In the damper of a prosthetic knee, a small gear motor stands upright between the two legs of an aluminium eye. We need the piece that holds the motor there; 2000 a year.

All positions are from the motor's axis. X runs across the legs.

- Gearhead: 12 mm across, with a centring pilot 4 mm in diameter and 0.8 mm high, and two M1.6 threads at Y = ±4.5, 2.5 mm deep. Screws are M1.6 × 3, heads 3 × 1.6 mm.
- Eye: its feet end level with the gearhead's face, reach to X = ±18 and are 12 mm wide.
- Rod head below: a flat steel face with a recess 13 mm wide and 2 mm deep. Two M4 screws at X = ±12.9 clamp the eye to it.

The damper pushes through this joint with up to 8.3 kN. The motor's torque is 0.05 N m at most. Damp air gets in.

Since the gearhead's face is level with the eye's feet, a flat plate clamped under both holds the motor without any bracket. The existing M4 screws fasten it through 4.3 mm holes.

Thickness comes from the small screws. At 1.2 mm, an M1.6 × 3 keeps 1.8 mm in a thread 2.5 mm deep, and the 0.8 mm pilot stays inside its 4.2 mm hole. The screw heads hang into the rod head's recess, where 1.6 mm fits into 2.

The plate also carries the damper's push. Roughly 270 mm² lie between the feet and the rod head, so 8.3 kN presses with about 31 MPa, which is nothing for 304 stainless, and that doesn't rust in damp air either.

The outline is 36 × 15 mm: the feet's full reach, and wide enough to leave 2.1 mm outside the motor's screw holes. With no bends or threads, it is laser-cut from sheet and tumbled.

The part in build123d (millimetres):

```python
"""Motor plate."""

from build123d import *

YOKE_TOE = 18
YOKE_BOLT = 12.9
EYE_SCREW_HOLE = 4.3
PLATE_T, PLATE_W, MOTOR_SCREW = 1.2, 15, 4.5

with BuildPart() as plate:
    with BuildSketch():
        RectangleRounded(2 * YOKE_TOE, PLATE_W, 2)
        Circle(2.1, mode=Mode.SUBTRACT)  # the gearhead's pilot and two screws
        with GridLocations(0, 2 * MOTOR_SCREW, 1, 2):
            Circle(0.9, mode=Mode.SUBTRACT)
        with GridLocations(2 * YOKE_BOLT, 0, 2, 1):
            Circle(EYE_SCREW_HOLE / 2, mode=Mode.SUBTRACT)
    extrude(amount=PLATE_T)

result = plate.part
```
